The straight tail of a flat spiral spring has to be held down on an aluminium block in a rover's rear suspension. The strip is 38 mm wide and 2.3 mm thick, with two 5.3 mm holes on its centreline, 12 mm apart along its length. The block under it is 38 mm wide, 25 mm long along the strip and 15 mm high, centred on the holes, and stands on an 8 mm floor; with the spring in place, tools reach the joint only from below. Fully wound, the strip tries to turn out of the joint with 35 N m. It works indoors in dry sand, and a rover built once a year has two.

Tools reach this joint only from below, so the clamp itself must be the nut. That points to steel: I saw it from C45 flat bar, tap two M5 threads and blacken it.

It covers the block's full 38 x 25 mm, because the longer the grip along the strip, the smaller the force that resists the 35 N m. Tilting about one edge, the farther screw is 18.5 mm away and the nearer 6.5 mm, which puts about 1,680 N on the farther one. A thickness of 6 mm gives 7.5 turns of M5 thread for that.

The piece is tumbled after drilling. A sharp edge would press a notch into a highly stressed spring, and a crack could start there.

The part in OpenSCAD (millimetres):

```openscad
// Spring clamp.

$fn = 96;

SPRING_W = 38;
// where a spring's tail is bolted to the cage floor
ANCHOR_W = 25;
ANCHOR_PITCH = 12;
SPRING_CLAMP_T = 6;
ANCHOR_HOLES = [for (side = [-1, 1]) [0, side * ANCHOR_PITCH / 2]];
THREAD = 5;
eps = 0.01;

difference() {
    translate([-SPRING_W / 2, -ANCHOR_W / 2, 0])
        cube([SPRING_W, ANCHOR_W, SPRING_CLAMP_T]);
    for (p = ANCHOR_HOLES)
        translate([p[0], p[1], -eps])
            cylinder(d = THREAD, h = SPRING_CLAMP_T + 2 * eps);
}
```
